- Carries two live charging strips on the front of a steel truck and keeps them off the steel: 48 V, 20 A.
- Datum: truck centre line and floor.
- Strips: 102 x 12 mm, centred 71.5 and 94.5 high. Each is clamped at ±44 by metal sleeves of 8 mm diameter, 10.1 mm long up to a 12 mm flange inside the truck.
- Steel skirt: 4 mm thick, with an opening of 108 x 41 mm centred 83 high, and six 3.6 mm holes for the panel's screws at ±91, 46.5, 71.5 and 96.5 high.
- A painted cover begins 113 high; the skirt ends 20 high.
- The dock's sprung contacts press and rub on the strips.
- Dust and the odd wet mop. One per truck, 200 a year.

The strips need an insulator that stays stiff when a contact warms up. Phenolic laminate does, and at 200 a year it is milled from sheet without a mould.

The front is a panel of 204 x 72 x 3 mm. It leaves 51 mm of surface beyond the strips' ends and 9.5 mm above the upper one. On its back a pad of 106 x 39 mm fills the skirt's opening with 1 mm to spare all round. The pad is 6.9 mm thick, so it stands 2.9 mm past the skirt's inside and keeps the sleeves' flanges and the cable lugs off the steel.

The total over the pad is 9.9 mm against 10.1 mm of sleeve. While the sleeve is the longer, the clamping force runs through metal only, and the laminate cannot creep and loosen a joint that carries 20 A. Sheet of 10 mm, used as it comes, can be several tenths too thick, and a sleeve turned to the usual ±0.2 mm can be only 9.9 mm long. Either could leave the laminate clamped. So the part is milled from 12 mm sheet, with the total held between 9.8 and 10 mm, and the sleeves' designer is asked to hold their length up to the flange between 10.1 and 10.2 mm. That leaves 0.1 to 0.4 mm of play. The sleeve holes are 8.3 mm. Six countersunk M3 screws, three near each end, hold the panel, their heads more than 35 mm from the strips.

The part in FreeCAD (millimetres):

```python
"""Contact insulator. x runs from the truck's centre line and y is the height above the floor; z = 0 is the skirt's front face, and +z points into the truck."""

import FreeCAD as App
import Part
from FreeCAD import Vector

SKIRT_T = 4
STRIP_L = 102
STRIP_H = 12
STRIP_PITCH = 23
STRIP_SCREW_X = 44
CONTACT_Z = 83
INSULATOR_W, INSULATOR_H, INSULATOR_T, INSULATOR_Z, INSULATOR_SCREW_X, INSULATOR_PITCH = 204, 72, 3, 74, 91, 25  # a black panel on the skirt's front
STUD_BUSH_D = 8
CLEAR = {3: 3.4, 4: 4.5, 5: 5.5, 6: 6.6, 8: 9}
SUNK_HEAD = 2.24
UP = Vector(0, 0, 1)
DOWN = Vector(0, 0, -1)
SIDES = (-1, 1)


def level(spots, z):
    return [Vector(x, y, z) for x, y in spots]


def rounded_block(width, height, thickness, radius, y, z):
    block = Part.makeBox(width, height, thickness, Vector(-width / 2, y - height / 2, z))
    corners = [e for e in block.Edges if e.BoundBox.ZLength > thickness / 2]
    return block.makeFillet(radius, corners)


def drilled(spots, way, diameter, depth):
    return [Part.makeCylinder(diameter / 2, depth, spot, way) for spot in spots]


def countersunk(spots, way, size, depth):
    heads = [Part.makeCone(SUNK_HEAD * size / 2, size / 2, (SUNK_HEAD - 1) * size / 2, spot, way) for spot in spots]
    return drilled(spots, way, CLEAR[size], depth) + heads


INSULATOR_SCREWS = [(s * INSULATOR_SCREW_X, CONTACT_Z - STRIP_PITCH / 2 + k * INSULATOR_PITCH) for s in SIDES for k in (-1, 0, 1)]
STRIP_ZS = [CONTACT_Z + s * STRIP_PITCH / 2 for s in SIDES]
PAD_W, PAD_H = STRIP_L + 4, STRIP_PITCH + STRIP_H + 4
PAD_T = SKIRT_T + 2.9  # panel and pad together are milled to 9.8 to 10, so that the sleeves, 10.1 to 10.2 long, clamp metal only
STUD_HOLE = STUD_BUSH_D + 0.3


def make_insulator():
    panel = rounded_block(INSULATOR_W, INSULATOR_H, INSULATOR_T, 4, INSULATOR_Z, -INSULATOR_T)
    pad = rounded_block(PAD_W, PAD_H, PAD_T, 2, CONTACT_Z, 0)
    insulator = panel.fuse(pad).removeSplitter()
    for hole in countersunk(level(INSULATOR_SCREWS, -INSULATOR_T), UP, 3, INSULATOR_T):
        insulator = insulator.cut(hole)
    studs = [(s * STRIP_SCREW_X, z) for s in SIDES for z in STRIP_ZS]
    for hole in drilled(level(studs, PAD_T), DOWN, STUD_HOLE, PAD_T + INSULATOR_T):
        insulator = insulator.cut(hole)
    return insulator.removeSplitter()


result = make_insulator()
Part.show(result)
```
